- It holds a safety scanner outside the circle that a steered wheel set sweeps. The scanner must keep its height and level.
- Datum: the steering axis, x forward, y inward; heights from the top of the lift plate, which doesn't turn. That flat top reaches 200 from the axis. M16 screw heads, 24 across, stand on it at (148, ±61), on both sides of the foot.
- A post 50 wide and 25 thick hangs from the arm at (418, −475). With scanner and shelf it weighs about 4.5 kg.
- The wheel set sweeps a radius of 476 beneath.
- A cylinder's ring of radius 145 comes down to 23 above the plate. The frame elsewhere comes down to 53.
- Beyond x = 365 the arm moves up and down between two frame plates, at y = −420 and −540. With the deck lowest, the shelf goes in between them too; it is 104 wide, about y = −475. Half of the arms sit at the vehicle's tail, where there are no such plates.
- Outdoors; 20 a year.

The arm has to go out sideways and then forward, in a slot only 53 high. A flat cranked plate does this in one piece: laser-cut from 25 mm S235, then drilled.

Its 96 x 84 foot starts 150 from the axis, so the cylinder's ring of radius 145 comes down beside it. Two M12 screws at x = 175 hold it. Their heads end at 37, with 16 left under the frame.

From the foot a 70-wide limb runs to a knee at (300, −475), then forward to x = 440, over the post. Between the frame plates it has 20 on one side and 30 on the other. The shelf has only 3 and 13. The 13.5 holes, 48 apart, let the arm swing, and the shelf with it by 0.75 / 24 x 275 = 8.6 sideways: it can strike a plate as the deck comes down. So the screws stay loose until the leg is under the frame, with the deck raised to reach them and propped, so that it can't sink on a hand or on the loose arm. Then the arm's end is set midway with a rule, with the same gap of about 25 to each plate, and the screws are tightened before the props are taken away; the same is done whenever they have been loosened. This moves the end by 5, of the 0.75 / 24 x 265 = 8.3 that the holes allow, and leaves the shelf over 6 on each side. At the tail there is no plate to strike, and the screws are tightened at once.

Stiffness matters more than strength. With 44 N at about 500, the sag is 44 x 500³ / (3 x 206,000 x 91,100) = 0.1 mm. The arm's own 9.5 kg, spread along it, adds 93 x 500³ / (8 x 206,000 x 91,100) = 0.08 mm. That is about 0.2 mm in all, so the scanner stays level. The post is welded underneath, and both are painted together.

The part in OpenSCAD (millimetres):

```openscad
// Scanner arm. Lies on the lift plate, and reaches out over the circle that the wheels sweep.

$fn = 96;
eps = 0.01;

CLEAR_12 = 13.5;  // ISO 273 clearance hole
SCANNER_AT = [450, -475];
SCANNER_ARM_W = 70;
SCANNER_ARM_T = 25;
SCANNER_ARM_END = SCANNER_AT[0] - 10;
SCANNER_ARM = [[210, 0], [300, SCANNER_AT[1]]];  // its middle line from the foot to the knee; from there it runs in between the two frame plates
SCANNER_FOOT = [96, 84];
SCANNER_FOOT_X = 150;
SCANNER_FOOT_R = 10;
SCANNER_ARM_SCREWS = [for (y = [-24, 24]) [175, y]];  // the play in their holes lets the arm's end be set midway between the frame plates

module foot() {
    translate([SCANNER_FOOT_X, -SCANNER_FOOT[1] / 2])
        offset(r = SCANNER_FOOT_R)
            offset(delta = -SCANNER_FOOT_R)
                square(SCANNER_FOOT);
}

module arm_profile() {
    knee = SCANNER_ARM[1];

    foot();
    hull()
        for (p = SCANNER_ARM)
            translate(p)
                circle(d = SCANNER_ARM_W);
    translate([knee[0], knee[1] - SCANNER_ARM_W / 2])
        square([SCANNER_ARM_END - knee[0], SCANNER_ARM_W]);
}

module arm() {
    difference() {
        linear_extrude(height = SCANNER_ARM_T)
            arm_profile();
        for (p = SCANNER_ARM_SCREWS)
            translate([p[0], p[1], -eps])
                cylinder(d = CLEAR_12, h = SCANNER_ARM_T + 2 * eps);
    }
}

arm();
```
